Pale travertine is the look wanted for this field of a drawer front, which sits in a wooden frame and carries one handle. The frame's inner outline is 762 × 182 mm, and tongues 5.8 mm thick and 7 long point inwards from it all round, centred 9 mm in front of the panel's rear face. From the middle of that face, four 4 mm screws from the drawer box enter by 13 mm at x = ±250, y = ±35, and the handle is drawn on by two 4 mm countersunk screws from behind at x = ±80, y = −74. The handle can be pulled with 200 N, weight at the front makes the chest tip sooner, and 1,200 panels are needed a year.

Real stone of this size and 18 mm thick would weigh about 6 kg. MDF with a travertine decor weighs 1.9 kg, takes screws, and doesn't swell enough to open the frame's joints.

At 18 mm, the 6 mm groove round the edge takes the middle third and leaves 6 mm on each side. It is 8 mm deep for a 7 mm tongue, so the frame closes against the panel's edge before the tongue bottoms.

The pilots for the box's screws are blind, 14 mm deep, and leave 4 mm under the decor. The handle's two holes go right through at 4.5 mm, countersunk at the rear so that the heads lie flush. The panel is routed face down, then grooved with a slot cutter.

The model, in CadQuery:

```python
"""Front panel."""

import cadquery as cq

width = 1600
gap = 4  # between fronts, and between the halves of a pull
front_h, front_t = 218, 22
front_w = (width - gap) / 2
clear_d, sink_d, pilot_d = 4.5, 8, 2.8
border, recess = 18, 4
panel_w, panel_h, panel_t = front_w - 2 * border, front_h - 2 * border, front_t - recess
edge_groove_w = 6
edge_groove_d = 8
front_screws, front_pilot = [(x, y) for x in (-250, 250) for y in (-35, 35)], 14
foot_y = 35
pull_screw_xs = (-80, 80)


def pull_screws(*edges):
    """Where the pulls at the lower (-1) or upper (1) edge of a front are screwed."""
    return [(x, edge * (front_h / 2 - foot_y)) for edge in edges for x in pull_screw_xs]


def front_panel(*edges):
    """MDF with travertine decor, face up; grooved all round for the borders."""
    groove = (
        cq.Workplane("XY", origin=(0, 0, panel_t / 2))
        .rect(panel_w, panel_h)
        .rect(panel_w - 2 * edge_groove_d, panel_h - 2 * edge_groove_d)
        .extrude(edge_groove_w / 2, both=True)
    )
    pilots = cq.Workplane("XY").pushPoints(front_screws).circle(pilot_d / 2).extrude(front_pilot)
    # seen from the back, y points the other way
    back = cq.Plane(origin=(0, 0, 0), xDir=(1, 0, 0), normal=(0, 0, -1))
    return (
        cq.Workplane("XY")
        .box(panel_w, panel_h, panel_t, centered=(True, True, False))
        .cut(groove)
        .cut(pilots)
        .copyWorkplane(cq.Workplane(back))
        .pushPoints([(x, -y) for x, y in pull_screws(*edges)])
        .cskHole(clear_d, sink_d, 90)
    )


result = front_panel(-1)
```
